We mould a plastic clamp rod for a battery tray, and its shank is too thick to mould solid. Design the core that goes inside, on the axis.

Measured from the foot, the rod is 232 mm long. The shank is 12 mm across up to 153 mm. Above that comes a thread with a root of about 8.9 mm. Between 7 and 26 mm a slit on one side comes within 3.3 mm of the axis. The tip has a centre hole 1.7 mm deep and must stay closed over the core. Keep the plastic round the shank to 4 mm or less.

The rod is pulled with 200 N for years and up to 500 N at times. It stands near battery posts, so nothing in it may conduct. The plastic has to grip the core. Quantity: 60,000 a year.

A core that may not conduct and must not creep suggests pultruded glass fibre, with the fibres along the pull. It comes as round stock, so the only work is sawing to length. The surface is sanded to let the plastic grip.

The diameter lies between two limits. Under 4 mm, the plastic in the shank is thicker than 4 mm; at 6.6 mm the core would break into the slit. I take 5 mm, which leaves 3.5 mm of plastic round the shank, about 2 mm under the thread root and 0.8 mm beside the slit. Even alone it would carry 500 N at 500 / 19.6 = 25.5 MPa.

It is 227 mm long and starts at the foot. That ends it 5 mm below the tip, with about 3 mm of plastic between it and the centre hole.

CAD program (FreeCAD, mm):

```python
"""Rod core."""

import FreeCAD as App
import Part
from FreeCAD import Vector

core_d, core_l = 5, 227  # the rod is too thick to mould solid, so it is moulded round a sanded glass-fibre core

core = Part.makeCylinder(core_d / 2, core_l)

result = core
Part.show(result)
```
